Between the floor and the lid of a cylinder's belt case goes a spacer that encloses the belt and carries the cylinder's thrust, 11.5 kN at most. Set zero on the screw's axis at the floor's upper face, x toward the motor. Floor and lid both cover x −83 to 177 and y ±78. One pulley, 88 mm across its flanges, turns at x 0. The other, 85 mm over the belt, is at x 116 and shifts 1.5 mm either way to tension it. The pulleys' rims and end screws take up the height from 7 to 55 mm; their hubs run on up into the lid. M8 screws pass from lid to floor at x −73, 47 and 167, y ±68. The three parts must line up by 8 mm dowels, 24 mm long, at (−13, −68) and (107, 68). Yearly need: 180, and there is no money for patterns.

A cast box would need a pattern, so this is an open frame cut straight through 6061 plate. One 58 mm thickness clears the pulleys' rims by 3 mm above and their end screws by 7 mm below.

The opening is 232 × 120 mm. It leaves 6.9 mm beyond the belt when the far pulley is at the end of its adjustment, and 16 mm beside the flanges. Its 30 mm corner radii suit a stout cutter at this depth, and leave solid metal round the corner screws.

Thrust does not size the walls: 11.5 kN over some 13,000 mm² is under 1 MPa. The screws do. Side walls of 18 mm take the 9 mm holes and keep 3.5 mm of metal toward the belt.

The dowel holes run right through at 7.98 mm, so each pair is bored in one line. A dowel is pressed 12 mm into each face and locates the floor and the lid.

The part in FreeCAD (millimetres):

```python
"""Case body."""

import FreeCAD as App
import Part
from FreeCAD import Vector

CLEAR = {4: 4.5, 5: 5.5, 6: 6.6, 8: 9, 10: 11, 12: 13.5}
DOWEL_PRESS = 7.98
LEAD_IN = 0.5
CASE_BACK = 83
CASE_L = 260
CASE_W = 156
CASE_R = 3
CASE_MID = CASE_L / 2 - CASE_BACK
BODY_T = 58
CASE_ROOM, CASE_ROOM_X, CASE_ROOM_R = (232, 120), 51, 30
CASE_SCREWS = [(CASE_MID + 120 * i, y) for i in (-1, 0, 1) for y in (-68, 68)]
CASE_DOWELS = [(CASE_MID - 60, -68), (CASE_MID + 60, 68)]


def rounded_block(mid_x, length, width, radius, height):
    block = Part.makeBox(length, width, height, Vector(mid_x - length / 2, -width / 2, 0))
    uprights = [e for e in block.Edges if e.BoundBox.ZLength > height / 2]
    return block.makeFillet(radius, uprights)


def case_plate(thickness):
    return rounded_block(CASE_MID, CASE_L, CASE_W, CASE_R, thickness)


plate = case_plate(BODY_T)
room = rounded_block(CASE_ROOM_X, *CASE_ROOM, CASE_ROOM_R, BODY_T)
piece = plate.cut(room)

for x, y in CASE_SCREWS:
    piece = piece.cut(Part.makeCylinder(CLEAR[8] / 2, BODY_T, Vector(x, y, 0)))

for x, y in CASE_DOWELS:
    r = DOWEL_PRESS / 2
    piece = piece.cut(Part.makeCylinder(r, BODY_T, Vector(x, y, 0)))
    piece = piece.cut(Part.makeCone(r, r + LEAD_IN, LEAD_IN, Vector(x, y, BODY_T - LEAD_IN)))
    piece = piece.cut(Part.makeCone(r + LEAD_IN, r, LEAD_IN, Vector(x, y, 0)))

result = piece.removeSplitter()
Part.show(result)
```
